- Joins a lead screw's nut to the ram of a pipetting robot, so that the screw drives the ram up and down.
- Datum: the screw's vertical axis and the seat under the nut's flange.
- Nut: body 10.2 mm across, reaching 10 mm below the seat. Flange 22 mm across and 3.5 mm thick, with holes for M3 x 10 screws 8 mm to front and back.
- Ram plate: vertical, 6 mm thick and 42 mm wide here, its face 17 mm right of the axis. Two countersunk M4 x 16 screws come through it, 14 mm to front and back, 4 mm below the seat.
- An energy chain passes 26.5 mm from the axis on one side. At the top of travel a motor bracket is 8 mm above the seat.
- Load: pressing on tips takes 120 N, with the nut pushing down.
- Make 300 a year.

The 120 N acts 17 mm from the ram plate, a moment of 120 x 17 = 2,040 N mm. A block of 6061, 31 x 42 x 8 mm, carries it with 2,040 / (42 x 8² / 6) = 4.6 MPa of bending at the plate.

Strength does not set the thickness; the M4 threads in the edge do. At 8 mm they have 2 mm of metal above and below. The screws enter by 16 - 6 = 10 mm.

The nut's flange lies on top, so pressing on tips pushes it onto the shelf and does not pull on its two M3 screws. The hole is 10.8 mm, 0.3 mm clear of the nut all round, so the nut can be set in line with the screw before it is tightened.

The width equals the ram plate's and leaves 5.5 mm to the chain.

It is cut from plate, drilled and tapped in a jig, and anodised. The edge against the ram plate is faced square, because it sets the nut's angle.

The model, in build123d:

```python
"""Nut shelf. The screw's axis is at x = y = 0, with the ram plate toward +x. Heights are from the ram's underside, so the nut's seat is at z = 259."""

from collections import namedtuple
from build123d import *

LEFT, RIGHT, FRONT, BACK, DOWN, UP = (-1, 0, 0), (1, 0, 0), (0, -1, 0), (0, 1, 0), (0, 0, -1), (0, 0, 1)
ON, UNDER = (Align.CENTER, Align.CENTER, Align.MIN), (Align.CENTER, Align.CENTER, Align.MAX)
CUT = Mode.SUBTRACT
BACK_Y = 252
SKIN = 1.5
WALL = 2.5
BASE_HALF, BASE_FRONT, BASE_Z, BASE_TOP, DECK_TOP = 283, -242, 36, 46, 49
WING_X = 350
BEARER_YS = (-185, 190)
SITE_PITCH, ROW_YS = 140, (-142, 15)
SITE_XS = [SITE_PITCH * (k - 2.5) for k in range(6)]
PEG_L = 8
NEST_X = 64.05
NEST_Y = 43.05
PLATE_L = 127.76
PLATE_W = 85.48
PLATE_R = 3.2
HOLDER_H = 6
CLIP_T = 0.5
CLIP_X = -43
CLIP_Y = -49.5
CLIP_HOLES = (8, 15)
CORNER_CLIP_HOLES = [(9.5, -0.5), (14, 4)]
FACE_Y = 136
COLUMN_TOP = 351
COLUMN_T = 2
COLUMN_SCREW_X = 272
COVER_BACK = 212
ARCH_Z = 478
FAN_AT, INLET_AT, USB_AT, EARTH_AT = (194, 290), (215, 105), (215, 185), (170, 100)  # y, z on the column's left side
SUPPLY_AT, BOARD_AT, BOARD_L, BOARD_W, BOARD_T, BOARD_LIFT = (-110, 130), (90, 230), 170, 110, 1.6, 12
BOARD_HOLES = [(x * (BOARD_L / 2 - 5), y * (BOARD_W / 2 - 5)) for x in (-1, 0, 1) for y in (-1, 1)]
CAP_BACK = -229.5
TRACK_WEB = 4
TRACK_FLOOR = 51
TRACK_BACK = -208
ROLLER_D = 16
SWITCH_T = 6.4
RAIL_Z = 382
SEAT = 26.5
RAIL_PITCH = 40
CARRIAGE_H = 16
CARRIAGE_HOLES = 12.5
BEAM_LOW = COLUMN_TOP - RAIL_Z
BEAM_HIGH = 37
BEAM_D = 36
X_HALF, Y_HALF, Z_HALF, Z_UP = 500, 119, 80, 20
X_RAIL = 1080
Y_RAIL = 300
Z_RAIL = 220
X_PULLEY = 540
Y_PULLEY = 158
PULLEY_Y = 60
PULLEY_R = 6.11
BELT_T = 0.63
BELT_BACK = PULLEY_Y - PULLEY_R - BELT_T
MOUNT_T = 4
MOUNT_Y = 23
NEMA17_HOLES = 15.5
NEMA11_HOLES = 11.5
SADDLE_TOP = SEAT + 3
POST_X = 22.5
POSTS = [(16.5, 11), (-13.75, 7)]
SENSOR_Y = 21.5
LOCK_T = 0.8
CHAIN_Z = -22
CHAIN_R = 18
CHAIN_LINK = 10
CHAIN_WALL = 1.5
TOW_T = 2
BRIDGE_X = -392
BRIDGE_HALF = 32
BRIDGE_TOP = 484
Y_MID = -57
BRIDGE_BACK, SPINE_X = FACE_Y + SEAT - SADDLE_TOP, SEAT - BRIDGE_HALF
LEG_FRONT, LEG_BACK = -226, -216
ROOT_T = 8
HOOD_SEAM = 430
HEAD_Y = 35
HEAD_HALF = 57
HEAD_LEFT = -26
HEAD_SEAM = 642
HEAD_TOP = 659
FRAME_RIGHT = 51
FRAME_SEAT = 39
FRAME_STEP = 37
FRAME_RIB = 27
HEAD_X = BRIDGE_X + SPINE_X - SADDLE_TOP - FRAME_RIGHT
Z_MID = 462
Z_MOTOR = 612
Z_CHAIN_AT = (32, 430)
RAM_Z = 320
RAM_HALF = 46
RAM_PLATE = 17
RAM_RIGHT = FRAME_SEAT - CARRIAGE_H
RAM_TOP = 262
SHELF_Z = 33
SHELF_T = 8
NUT_SHELF_HALF = 21
NUT_SHELF_TOP = RAM_TOP - 3
LATCH_T = 2
SOLENOID_X = -13.5
SOLENOID_Y = -31
SOLENOID_Z = SHELF_Z - 8
RACK_Y = 26
RACK_T = 6
RACK_PITCH = 28
RACK_GAP = 47.5
HANGER_SLEEVE = 3
TOOL_Z = 185
TOOL_L = 92
TOP_T = 4
HANGER_Z = -13
HOOK_YS = (-27, 27)
BLOCK_TOP = -37
YOKE_T = 7
RETAINER_T = 2
STROKE = 22
EJECT = 4
EJECTOR_RODS = [(-6.5, 27), (6.5, -27)]
YOKE_Z = -TOP_T - YOKE_T
EJECTOR_HEAD = YOKE_Z - STROKE + EJECT - 3  # the yoke meets these heads near the end of its stroke


def frame(at, x_dir, z_dir):
    return Location(Plane(at, x_dir, z_dir))


def sites(way, points):
    return [Location(Plane(p, z_dir=way)) for p in points]


def square(half):
    return [(a, b) for a in (-half, half) for b in (-half, half)]


def rail_holes(length):
    count = (length - 12) // RAIL_PITCH + 1
    return [RAIL_PITCH * (k - (count - 1) / 2) for k in range(count)]


HERE, BRIDGE, HEAD = Location(), Pos(BRIDGE_X, 0, 0), Pos(HEAD_X, HEAD_Y, 0)
RAM = HEAD * Pos(0, 0, RAM_Z)
X_AXIS = frame((0, FACE_Y + SEAT, RAIL_Z), RIGHT, FRONT)
Y_AXIS = BRIDGE * frame((SPINE_X, Y_MID, RAIL_Z), FRONT, LEFT)
Z_AXIS = HEAD * frame((FRAME_SEAT, 0, Z_MID), UP, LEFT)
SLIDES = [X_AXIS * Pos(BRIDGE_X, 0, 0), Y_AXIS * Pos(Y_MID - HEAD_Y, 0, 0), Z_AXIS * Pos(Z_HALF - Z_UP, 0, 0)]
MOTORS = [X_AXIS * Pos(X_PULLEY, PULLEY_Y, 0), Y_AXIS * Pos(-Y_PULLEY, PULLEY_Y, 0)]
IDLERS = [X_AXIS * Pos(-X_PULLEY, PULLEY_Y, 0), Y_AXIS * Pos(Y_PULLEY, PULLEY_Y, 0)]
SENSORS = [X_AXIS * Pos(20 - X_HALF, SENSOR_Y, 0), Y_AXIS * Pos(10 - Y_HALF, SENSOR_Y, 0), Z_AXIS * Pos(Z_HALF, SENSOR_Y, 0)]
WINGS = [Pos(x, 0, 0) for x in (-WING_X, WING_X)]
GREY_SITES = [Pos(x, ROW_YS[0], DECK_TOP) for x in SITE_XS] + [Pos(354, 141, BASE_TOP + PEG_L)]  # the last is a spare, standing on its pegs
BLACK_SITES = [Pos(x, ROW_YS[1], DECK_TOP) for x in SITE_XS[1:]]
SEATED = Pos(NEST_X - PLATE_L / 2, NEST_Y - PLATE_W / 2, HOLDER_H)  # a plate against the back and right guides
CORNER = SEATED * Pos(PLATE_R - PLATE_L / 2, PLATE_R - PLATE_W / 2) * Rot(0, 0, -45) * Pos(0, -PLATE_R)  # its front left corner, y toward it
RACK = Pos(SITE_XS[0], RACK_Y, 0)
RACK_XS = [RACK_PITCH * (k - 2) for k in range(5)]
RACK_SIDES = [RACK * Rot(0, 0, turn) for turn in (0, 180)]
TOOLS = [RACK * Pos(x, 0, TOOL_Z) for x in RACK_XS[::2]] + [RAM]  # the one in use is left of the bridge
FAN = frame((COLUMN_T - BASE_HALF, *FAN_AT), BACK, RIGHT)
INLET, USB = (frame((-BASE_HALF, *at), FRONT, LEFT) for at in (INLET_AT, USB_AT))
EARTHS = [frame((COLUMN_T - BASE_HALF, *EARTH_AT), BACK, RIGHT), frame((-220, BACK_Y - COLUMN_T, 150), RIGHT, FRONT), frame((BASE_HALF - COLUMN_T, EARTH_AT[0], 200), FRONT, LEFT),
          frame((-100, FACE_Y + SKIN, BASE_TOP + 11), LEFT, BACK), Pos(-200, 160, BASE_TOP)]
SUPPLY = frame((SUPPLY_AT[0], BACK_Y - COLUMN_T, SUPPLY_AT[1]), LEFT, FRONT)
BOARD = frame((BOARD_AT[0], BACK_Y - BOARD_LIFT, BOARD_AT[1]), RIGHT, FRONT)
SWITCH = frame((2.5, BASE_FRONT + 14, BASE_Z - 3), RIGHT, DOWN)
ROLLER = BRIDGE * frame((0, LEG_FRONT, TRACK_FLOOR + ROLLER_D / 2), RIGHT, FRONT)
Chain = namedtuple("Chain", "place height width radius half spare at")
CHAINS = [Chain(X_AXIS * frame((0, BEAM_HIGH, CHAIN_Z), LEFT, BACK), 15, 22, CHAIN_R, X_HALF, CHAIN_LINK, -BRIDGE_X),
          Chain(Y_AXIS * frame((0, BEAM_HIGH, CHAIN_Z), RIGHT, BACK), 15, 22, CHAIN_R, Y_HALF, CHAIN_LINK, Y_MID - HEAD_Y),
          Chain(HEAD * frame((FRAME_SEAT, *Z_CHAIN_AT), UP, LEFT), 8, 11, (FRAME_SEAT - RAM_PLATE) / 2, Z_HALF, 22, Z_HALF - Z_UP)]
CHAIN_ENDS = [end for c in CHAINS for end in (c.place, c.place * Pos(c.at, 0, 2 * c.radius))]
Screws = namedtuple("Screws", "kind d length places frames")
CAP, BUTTON, SUNK, TAPPING = "ISO4762", "ISO7380", "ISO10642", "TAPPING"
PITCH = {2: 0.4, 2.5: 0.45, 3: 0.5, 4: 0.7, 5: 0.8, 8: 1.25}


def screws(kind, d, length, way, points, frames=(HERE,)):
    return Screws(kind, d, length, sites(way, points), frames)


def on_axis(axis, points):
    return [(axis * Pos(p)).position for p in points]


LONG_SPACERS = sites(FRONT, [(x, FACE_Y + SEAT, z) for x, z in ((-597, 412), (574, 412), (-573, 367), (573, 367))]) + sites(LEFT, on_axis(Y_AXIS, [(x, -26, 0) for x in (-140, 0, 115)]))
SHORT_SPACERS = sites(BACK, [(x, FACE_Y + SEAT + BEAM_D, z) for x in (-480, 0, 480) for z in (367, 400)]) + sites(DOWN, [(x, 180, COLUMN_TOP) for x in (-545, -325, 325, 545)])
LONG_SPACER, SHORT_SPACER = 25, 12
SCREWS = {
    "Base screw": screws(SUNK, 5, 20, UP, [(x, y, BASE_TOP) for x in (-260, -60, 60, 260) for y in BEARER_YS]),
    "Wing screw": screws(SUNK, 5, 20, UP, [(x, y, BASE_TOP) for x in (-25, 25) for y in BEARER_YS], WINGS),
    "Deck screw": screws(SUNK, 3, 10, UP, [(x, y, DECK_TOP) for x in (-235, 235) for y in (-165, 40)]),
    "Wing deck screw": screws(SUNK, 3, 10, UP, [(x, y, DECK_TOP) for x in (-25, 25) for y in (-165, 40)], WINGS),
    "Column screw": screws(CAP, 5, 10, UP, [(x, y, BASE_TOP + COLUMN_T) for x in (-COLUMN_SCREW_X, COLUMN_SCREW_X) for y in (158, 236)]),
    "Beam screw": screws(CAP, 5, 10, DOWN, [(x, y, COLUMN_TOP - COLUMN_T) for x in (-COLUMN_SCREW_X, COLUMN_SCREW_X) for y in (173, 189)]),
    "Panel screw": screws(BUTTON, 4, 6, FRONT, [(x, FACE_Y, z) for x in (-257, 257) for z in (124, 276)]),
    "Back screw": screws(BUTTON, 4, 8, BACK, [(x, BACK_Y, z) for x in (-257, 257) for z in (70, 220, 330)]),
    "Supply screw": screws(BUTTON, 3, 4, DOWN, [(x, y, -COLUMN_T) for x in (-58.5, 58.5) for y in (-38.5, 38.5)], [SUPPLY]),
    "Board screw": screws(BUTTON, 3, 6, UP, [(x, y, BOARD_T) for x, y in BOARD_HOLES], [BOARD]),
    "Fan screw": screws(BUTTON, 4, 35, DOWN, [(x, y, -COLUMN_T) for x, y in square(25)], [FAN]),
    "Socket screw": screws(BUTTON, 3, 6, UP, [(x, 0, 0) for x in (-14, 14)], [USB]),
    "Base earth screw": screws(BUTTON, 4, 20, DOWN, [EARTHS[4].position + Vector(0, 0, BASE_Z - BASE_TOP)]),
    "X rail screw": screws(CAP, 3, 10, UP, [(x, 0, 5.5) for x in rail_holes(X_RAIL)], [X_AXIS]),
    "Y rail screw": screws(CAP, 3, 10, UP, [(x, 0, 5.5) for x in rail_holes(Y_RAIL)], [Y_AXIS]),
    "Z rail screw": screws(CAP, 3, 10, UP, [(x, 0, 5.5) for x in rail_holes(Z_RAIL)], [Z_AXIS]),
    "Chain screw": screws(BUTTON, 3, 6, UP, [(x, 0, CHAIN_WALL) for x in (-3.5, 3.5)], CHAIN_ENDS),
    "Sensor screw": screws(CAP, 2.5, 12, UP, [(x, 0, 7) for x in (-9, 9)], SENSORS),
    "Motor screw": screws(BUTTON, 3, 8, UP, [(x, y, MOUNT_T) for x, y in square(NEMA17_HOLES)], MOTORS),
    "Mount screw": screws(CAP, 4, 10, UP, [(x, MOUNT_Y - PULLEY_Y, MOUNT_T) for x in (-12, 12)], MOTORS),
    "X tension screw": screws(CAP, 4, 10, UP, [(x, MOUNT_Y - PULLEY_Y, MOUNT_T) for x in (12, 28)], IDLERS[:1]),
    "Y tension screw": screws(CAP, 4, 10, UP, [(x, MOUNT_Y - PULLEY_Y, MOUNT_T) for x in (-12, -28)], IDLERS[1:]),
    "Saddle screw": screws(CAP, 3, 8, UP, [(x, y, CARRIAGE_H + 4.5) for x, y in square(CARRIAGE_HOLES)], SLIDES[:2]),
    "Clamp screw": screws(CAP, 3, 12, BACK, [(x, BELT_BACK + 5 + TOW_T, 19.5) for x in (-8, 8)], SLIDES[:2]),
    "Post screw": screws(CAP, 4, 16, UP, [(x, y, SADDLE_TOP + ROOT_T) for x in (-POST_X, POST_X) for y, _ in POSTS], SLIDES[:2]),
    "Cover screw": Screws(BUTTON, 3, 6, [p * Pos(0, 0, LONG_SPACER + SKIN) for p in LONG_SPACERS] + [p * Pos(0, 0, SHORT_SPACER + SKIN) for p in SHORT_SPACERS], [HERE]),
    "Arch screw": screws(BUTTON, 3, 10, BACK, [(x, COVER_BACK, ARCH_Z + 7) for x in (-540, -180, 180, 540)]),
    "Track screw": screws(SUNK, 4, 12, UP, [(x, TRACK_BACK - 8, TRACK_FLOOR) for x in (-WING_X, -240, -80, 80, 240, WING_X)]),
    "Fascia screw": screws(TAPPING, 2.9, 12, BACK, [(x, BASE_FRONT + TRACK_WEB, 76) for x in range(-560, 561, 224)]),
    "Cap screw": screws(BUTTON, 3, 12, BACK, [(x, CAP_BACK, 87) for x in (-540, -180, 180, 540)]),
    "Bracket screw": screws(CAP, 3, 10, DOWN, [(x, BASE_FRONT + 14, BASE_Z - 3) for x in (-25, 25)]),
    "Switch screw": screws(CAP, 2, 10, UP, [(x, 0, SWITCH_T) for x in (-4.75, 4.75)], [SWITCH]),
    "Spine screw": screws(SUNK, 5, 16, DOWN, [(SPINE_X + x, y, COLUMN_TOP - ROOT_T) for x in (11, 26) for y in (83, 110)], [BRIDGE]),
    "Leg screw": screws(SUNK, 5, 20, FRONT, [(SPINE_X + BEAM_D / 2, LEG_FRONT, RAIL_Z + y) for y in (BEAM_LOW + 5, BEAM_HIGH - 5)], [BRIDGE]),
    "Roller screw": screws(CAP, 5, 25, UP, [(0, 0, 6)], [ROLLER]),
    "Nose screw": screws(TAPPING, 2.9, 19, BACK, [(x, LEG_BACK, 435) for x in (4, 20)], [BRIDGE]),
    "Crown screw": screws(TAPPING, 2.9, 8, DOWN, [(0, y, BRIDGE_TOP - SKIN) for y in (-190, -60, 60)], [BRIDGE]),
    "Hood screw": Screws(BUTTON, 3, 8, sites(RIGHT, [(BRIDGE_HALF, (LEG_FRONT + LEG_BACK) / 2, 424)]) + sites(LEFT, [(-BRIDGE_HALF, BRIDGE_BACK - ROOT_T / 2, HOOD_SEAM + 7)]), [BRIDGE]),
    "Z bracket screw": screws(CAP, 4, 12, LEFT, [(FRAME_SEAT - 5, y, Z_MOTOR + 15) for y in (-27, 27)], [HEAD]),
    "Z motor screw": screws(CAP, 3, 8, DOWN, [(x, y, Z_MOTOR - 5) for x, y in square(NEMA17_HOLES)], [HEAD]),
    "Housing screw": screws(BUTTON, 3, 8, BACK, [((FRAME_RIB + FRAME_STEP) / 2, HEAD_HALF, z) for z in (370, 490, 610)], [HEAD]),
    "Lid screw": screws(TAPPING, 2.9, 9.5, BACK, [(x, HEAD_HALF, HEAD_SEAM - 6) for x in (-12, 14)], [HEAD]),
    "Dome screw": screws(TAPPING, 2.9, 9.5, DOWN, [(HEAD_LEFT + 9, y, HEAD_TOP - WALL) for y in (-10, 10)], [HEAD]),
    "Ram screw": screws(BUTTON, 3, 10, UP, [(x, y, FRAME_SEAT - RAM_PLATE + LOCK_T) for x, y in square(CARRIAGE_HOLES)], SLIDES[2:]),
    "Foot screw": screws(SUNK, 3, 16, DOWN, [(RAM_PLATE + 3, y, 0) for y in (-34, 0, 34)], [RAM]),
    "Shelf screw": screws(SUNK, 4, 16, RIGHT, [(RAM_RIGHT, y, SHELF_Z + SHELF_T / 2) for y in (-30, 30)], [RAM]),
    "Nut shelf screw": screws(SUNK, 4, 16, RIGHT, [(RAM_RIGHT, y, NUT_SHELF_TOP - SHELF_T / 2) for y in (-14, 14)], [RAM]),
    "Nut screw": screws(CAP, 3, 10, UP, [(0, y, NUT_SHELF_TOP + 3.5) for y in (-8, 8)], [RAM]),
    "Actuator screw": screws(CAP, 2.5, 10, DOWN, [(x, y, SHELF_Z) for x, y in square(NEMA11_HOLES)], [RAM]),
    "Solenoid screw": screws(CAP, 3, 10, UP, [(SOLENOID_X, SOLENOID_Y + y, SHELF_Z + SHELF_T + LOCK_T) for y in (-7.5, 7.5)], [RAM]),
    "Latch screw": screws(CAP, 3, 6, BACK, [(SOLENOID_X, LATCH_T, SOLENOID_Z)], [RAM]),
    "Skirt screw": Screws(BUTTON, 3, 6, [p for side in (-1, 1) for p in sites((0, side, 0), [(RAM_PLATE + 3, side * (RAM_HALF + 1), z) for z in (60, 160)])], [RAM]),
    "Rack screw": screws(SUNK, 3, 12, DOWN, [(x, -RACK_GAP - RACK_T / 2, DECK_TOP) for x in (-42, -14, 14, 42)], RACK_SIDES),
    "Hook screw": screws(SUNK, 3, 8, DOWN, [(0, y, -TOP_T) for y in HOOK_YS], TOOLS),
    "Retainer screw": screws(BUTTON, 3, 8, UP, [(x, y, BLOCK_TOP + RETAINER_T) for x, y in ((-6.5, 9), (6.5, -9))], TOOLS),
    "Ejector screw": screws(CAP, 3, 45, UP, [(x, y, EJECTOR_HEAD) for x, y in EJECTOR_RODS], TOOLS),
    "Block screw": Screws(SUNK, 3, 16, [p for side in (-1, 1) for p in sites((0, side, 0), [(side * 6.5, side * TOOL_L / 2, -55)])], TOOLS),
    "Hanger screw": Screws(CAP, 3, 10, [p for side in (-1, 1) for p in sites((0, side, 0), [(0, side * (TOOL_L / 2 + HANGER_SLEEVE), HANGER_Z)])], TOOLS),
    "Grey clip screw": screws(TAPPING, 2.2, 5, UP, on_axis(CORNER, [(x, y, CLIP_T) for x, y in CORNER_CLIP_HOLES]), GREY_SITES),
    "Black clip screw": screws(TAPPING, 2.2, 5, UP, [(CLIP_X - x, CLIP_Y, HOLDER_H + CLIP_T) for x in CLIP_HOLES], BLACK_SITES),
}


def block(x0, x1, y0, y1, z0, z1, mode=Mode.ADD):
    with Locations(((x0 + x1) / 2, (y0 + y1) / 2, (z0 + z1) / 2)):
        Box(abs(x1 - x0), abs(y1 - y0), abs(z1 - z0), mode=mode)


def rod(d, z0, z1, points=((0, 0),), mode=Mode.ADD):
    with Locations(*[(x, y, z0) for x, y in points]):
        Cylinder(d / 2, z1 - z0, align=ON, mode=mode)


def bore(places, d, depth):
    with Locations(*places):
        Cylinder(d / 2, depth, align=UNDER, mode=CUT)


def thread(places, d, depth):
    bore(places, d, depth)
    bore(places, d - PITCH[d], depth + 2 * PITCH[d])


def places(name, own=None):
    """Where these screws sit: in their own frame, or all of them as seen from the frame own."""
    s = SCREWS[name]
    return s.places if own is None else [own.inverse() * f * p for f in s.frames for p in s.places]


def tap(*names, own=None, more=0):
    for name in names:
        s, at = SCREWS[name], places(name, own)
        if s.kind == TAPPING:
            bore(at, round(0.78 * s.d, 1), s.length + 0.8 + more)
        else:
            thread(at, s.d, s.length + 1.5 * PITCH[s.d] + more)


def shelf_plate(left, ys, top):
    with BuildPart() as plate:
        block(left, RAM_PLATE, *ys, top - SHELF_T, top)
        fillet(plate.edges().filter_by(Axis.Z).group_by(Axis.X)[0], 2)
    return plate.part


with BuildPart() as shelf:
    add(shelf_plate(-14, (-NUT_SHELF_HALF, NUT_SHELF_HALF), NUT_SHELF_TOP))
    rod(10.8, NUT_SHELF_TOP - SHELF_T, NUT_SHELF_TOP, mode=CUT)
    tap("Nut shelf screw")
    tap("Nut screw", more=2)

result = shelf.part
```
